At a heatsink's corner, one fastener and one wire latch must stay on the base yet move. This part keeps both. Datum: stud axis on the base's top; x outward, y towards the fins, z up.

- Fastener: 9.8 × 1.2 mm flange on a 10 × 1 mm washer, 8.4 mm body above. It turns, lifts at least 4.2 mm and shifts 0.25 mm.
- Latch: 1.4 mm wire, pivot along y at x −7, z 0.8. Legs at y −7 and 6.5 form a loop 24.5 mm long. It must stop and stay at 13° and 39° outward lean, moved by at most 15 N. Its free end, 3.5 mm above the pivot, bears at y −2.1.
- Base holes: 2.2 mm at (5.2, −3.8) and (4.3, 5.2), 2.1 mm deep; 2.6 mm at (−10, 0.4), 3.3 mm deep. Below them 1.2 mm is free.
- Fins: at x −12.8 and y 8.5.

Make 100,000 a year, for 60 °C air.

Cage, bearing, stops and detent fit in one moulding of flame-retardant PBT-GF30. Fastener and wire enter from below, and the base then shuts them in.

The cage tapers to a 10.3 mm bore under a lip at z 7.1. That gives the fastener 7.1 − 1 − 1.2 = 4.9 mm of lift. The lip's 8.9 mm hole lets the body shift 0.25 mm.

The pivot lies in a 1.6 mm groove. Sloped faces under the legs stop the loop at 39°, and a tooth 8.5 to 12.5 mm up the rear leg stops it at 13°. Between them the leg springs 0.7 mm over a cone, whose 28° flanks push it to either side. The free end bears in a pocket.

Three pegs, two of 2 mm and one of 2.4 mm, are heat-staked under the base with heads 1.2 mm high. A 15 N outward push on the loop's top, 25 mm up at 13°, over a 17 mm base, pulls the inner peg with 22 N, or 5 MPa.

CAD program (CadQuery, mm):

```python
"""Right-hand retainer. The nut and the wire go in from below, and the frame shuts them in."""

from math import cos, pi, radians, sin, tan
import cadquery as cq

DECK = 4.5
RECESS_Z = 1.2
CHANNEL_Z = 2.4
STUD_HOLE = 4.5
WASHER_H = 1
NUT_D = 8.4
FLANGE_D = 9.8
FLANGE_H = 1.2
THREAD = 4
THREAD_PITCH = 0.7
NUT_TURNS = 6  # the stud lifts the loose nut by so many turns; run down, the nut draws the sprung stud about 2 further in
NUT_FLOAT = (NUT_TURNS + 1) * THREAD_PITCH
NUT_PLAY = (STUD_HOLE - THREAD) / 2  # the nut follows its stud as far as the frame's hole lets it stand aside
WIRE_D = 1.4
WIRE_R = 2.1
REAR_Y = 6.5
PIVOT_X, PIVOT_Z, GROOVE_D = -7, 0.8, 1.6  # the pivot lies in a groove under the retainer
LOOP_L, LOOP_LEAN, SWING = 24.5, 39, 26
TAIL_L, TAIL_LEAN, TAIL_Y = 3.5, 5, -2.1  # the free end
DRAFT, SHUT_OFF = 1, 2.5
CAGE_R, LIP_H = 6.6, 1.2
LIP_R, LIP_Z = NUT_D / 2 + NUT_PLAY, WASHER_H + FLANGE_H + NUT_FLOAT
BORE_R, CAGE_H = FLANGE_D / 2 + NUT_PLAY + LIP_Z * tan(radians(SHUT_OFF)), LIP_Z + LIP_H
MOUTH_X, MOUTH_Y, MOUTH_STEP = -0.5, -3, 4.7
BLOCK_X, BLOCK_Y, BLOCK_H, POCKET_Z = (-8.9, -4), (-4.2, -0.5), 6.5, 5.3
SOLE_X, SOLE_Y, SOLE_H = (-5, 0.5), -7.5, 2
POST_X, POST_Y = (-3, MOUTH_X), (SOLE_Y, -5.3)
CORNER_X, CORNER_Y, CORNER_H = (4.4, 7), (-5.4, -1), 2.5
LUG_X, LUG_H, TAIL_LEAD = -11.6, 2.6, 1.2  # covers the pivot; its chamfer leads the wire's tail in
BACK_X, BACK_Y, FLOOR_Y, BEND_ROOM = (-2.3, 1.2), (3.9, 7.2), 5.6, 1.7  # the back wall, and its recess for the loop's rear leg
STOP_L, STOP_W, STOP_LAND, STOP_RAMP = 12.5, 4, 0.6, 2.3  # this tooth backs the unlocked leg, which snaps over its ramp when it is fitted
DETENT_L, DETENT_RAMP, DETENT_TIP = 7, 28, 0.2  # the rear leg springs 0.7 over this cone, which presses it to either stop
PEGS = [(5.2, -3.8, 2, DECK - CHANNEL_Z), (4.3, 5.2, 2, DECK - CHANNEL_Z), (-10, 0.4, 2.4, DECK - RECESS_Z)]
PEG_BOSS = 3.4
HEAD_RATIO = 1.6
HEAD_H = 1.2
HEAD_R = 0.8


def span(xs, ys, plane="XY", origin=(0, 0, 0)):
    """A rectangle between two x and two y."""
    return (
        cq.Workplane(plane, origin=origin)
        .center((xs[0] + xs[1]) / 2, (ys[0] + ys[1]) / 2)
        .rect(xs[1] - xs[0], ys[1] - ys[0])
    )


def about_pivot(length, lean, aside=0):
    """x and z of a point so far along a leaning leg, and so far outboard of it."""
    a = radians(lean)
    return PIVOT_X + aside * cos(a) + length * sin(a), PIVOT_Z - aside * sin(a) + length * cos(a)


def retainer_room():
    """What is open from below: the nut's cage, the pivot's groove with room for its bend, and the lead-in for the wire's tail."""
    room = cq.Workplane("XY").circle(BORE_R).extrude(LIP_Z, taper=SHUT_OFF)
    for radius, start in ((GROOVE_D / 2, BLOCK_Y[0]), (BEND_ROOM, REAR_Y - WIRE_R)):
        room = room.union(
            cq.Workplane("XZ", origin=(PIVOT_X, start, 0))
            .moveTo(-radius, 0)
            .lineTo(-radius, PIVOT_Z)
            .threePointArc((0, PIVOT_Z + radius), (radius, PIVOT_Z))
            .lineTo(radius, 0)
            .close()
            .extrude(start - BACK_Y[1])
        )
    lead = (
        cq.Workplane("YZ", origin=(LUG_X, 0, 0))
        .polyline([(TAIL_Y, 0), (TAIL_Y + TAIL_LEAD, 0), (TAIL_Y, TAIL_LEAD)])
        .close()
        .extrude(BLOCK_X[0] - LUG_X)
    )
    return room.union(lead)


def tail_room(depth):
    """The wire's tail bears on the end of this pocket, and swings into it from inboard."""
    xs = (LUG_X, about_pivot(TAIL_L, TAIL_LEAN)[0] + GROOVE_D / 2)
    hub = (
        cq.Workplane("XZ", origin=(PIVOT_X, TAIL_Y, PIVOT_Z))
        .circle(TAIL_L - GROOVE_D / 2 - 0.1)
        .extrude(depth)
    )
    return span(xs, (SOLE_H, POCKET_Z), "XZ", (0, TAIL_Y, 0)).extrude(depth).cut(hub)


def leg_room(root, y, depth, floor=0):
    """From y outward, all above the leg that runs from root to the top of the locked loop. Its slope is the locked stop."""
    leg = (cq.Vector(about_pivot(LOOP_L, LOOP_LEAN)) - cq.Vector(root)).normalized()
    under = cq.Vector(root) + cq.Vector(leg.y, -leg.x) * (WIRE_D / 2)
    top = under + leg * LOOP_L
    return (
        cq.Workplane("XZ", origin=(0, y, 0))
        .polyline([(2 * LUG_X, floor), (under.x, floor), (under.x, under.y), (top.x, top.y), (2 * LUG_X, top.y)])
        .close()
        .extrude(-depth)
    )


def detent():
    """A cone at half swing, whose flank touches the rear leg at either stop."""
    ramp, (x, z) = radians(DETENT_RAMP), about_pivot(DETENT_L, LOOP_LEAN - SWING / 2)
    height = REAR_Y - FLOOR_Y + DETENT_L * sin(radians(SWING / 2)) * tan(ramp) - WIRE_D / 2 / cos(ramp)
    tip_y = height - DETENT_TIP / cos(ramp)  # centre of the rounded tip
    return (
        cq.Workplane("XY", origin=(x, FLOOR_Y, z))
        .moveTo(0, 0)
        .lineTo(height / tan(ramp), 0)
        .lineTo(DETENT_TIP * sin(ramp), tip_y + DETENT_TIP * cos(ramp))
        .threePointArc(
            (DETENT_TIP * sin(ramp / 2), tip_y + DETENT_TIP * cos(ramp / 2)),
            (0, tip_y + DETENT_TIP),
        )
        .close()
        .revolve(360, (0, 0, 0), (0, 1, 0))
    )


def peg(d, grip, staked):
    """It hangs from z = 0. As moulded it is longer by what the stake turns into the head."""
    head = cq.Workplane("XY").circle(HEAD_RATIO * d / 2).extrude(HEAD_H).faces("<Z").edges().fillet(HEAD_R)
    length = grip + (0 if staked else head.val().Volume() / (pi * d * d / 4))
    stud = cq.Workplane("XY").circle(d / 2).extrude(-length, taper=DRAFT / 2)
    if staked:
        return stud.union(head.translate((0, 0, -grip - HEAD_H)))
    return stud.faces("<Z").edges().fillet(d / 4)


hand = 1
staked = True

unlocked, face = LOOP_LEAN - SWING, -WIRE_D / 2
tooth = [(face, FLOOR_Y), (face, BACK_Y[1]), (face - STOP_LAND, BACK_Y[1]), (face - STOP_LAND - STOP_RAMP, FLOOR_Y)]

back = (
    cq.Workplane("XZ")
    .polyline([
        (LUG_X, 0), (BACK_X[1], 0), (BACK_X[1], CAGE_H), (BACK_X[0], CAGE_H),
        about_pivot(STOP_L, unlocked), about_pivot(STOP_L, unlocked, tooth[-1][0]), (LUG_X, LUG_H),
    ])
    .close()
    .extrude(-BACK_Y[1])
)
retainer = (
    span((LUG_X, BACK_X[1]), BACK_Y).extrude(2 * CAGE_H, taper=DRAFT)
    .intersect(back)
    .union(cq.Workplane("XY").circle(CAGE_R).extrude(CAGE_H, taper=DRAFT))
    .union(span(POST_X, POST_Y).extrude(CAGE_H, taper=DRAFT))
    .union(span(BLOCK_X, BLOCK_Y).extrude(BLOCK_H, taper=DRAFT))
    .union(span((LUG_X, BLOCK_X[1]), (TAIL_Y, FLOOR_Y)).extrude(LUG_H, taper=DRAFT))
)
# the nut is seen through the cage's mouth
for y, floor in ((MOUTH_Y, 0), (0, MOUTH_STEP)):
    mouth = span((MOUTH_X, 2 * CAGE_R), (SOLE_Y, y), origin=(0, 0, CAGE_H))
    retainer = retainer.cut(mouth.extrude(floor - CAGE_H, taper=DRAFT))
retainer = (
    retainer
    .union(span(SOLE_X, (SOLE_Y, MOUTH_Y)).extrude(SOLE_H, taper=DRAFT))
    .union(span(CORNER_X, CORNER_Y).extrude(CORNER_H, taper=DRAFT))
    .union(cq.Workplane("XY", origin=(*PEGS[1][:2], 0)).circle(PEG_BOSS / 2).extrude(CORNER_H, taper=DRAFT))
    .cut(cq.Workplane("XY").circle(LIP_R).extrude(CAGE_H))
    .cut(retainer_room())
    .cut(tail_room(CAGE_R))
    .cut(leg_room((PIVOT_X, PIVOT_Z), FLOOR_Y, CAGE_R))
    .cut(leg_room(about_pivot(TAIL_L, TAIL_LEAN), -FLOOR_Y, -CAGE_R, SOLE_H))
    .union(detent())
)
stop_x, stop_z = about_pivot(STOP_L, unlocked)
lean = radians(unlocked)
stop_plane = cq.Plane((stop_x, 0, stop_z), (cos(lean), 0, -sin(lean)), (sin(lean), 0, cos(lean)))
retainer = retainer.union(cq.Workplane(stop_plane).polyline(tooth).close().extrude(-STOP_W))
for x, y, d, grip in PEGS:
    retainer = retainer.union(peg(d, grip, staked).translate((x, y, 0)))

result = retainer if hand > 0 else retainer.mirror("XZ")
```
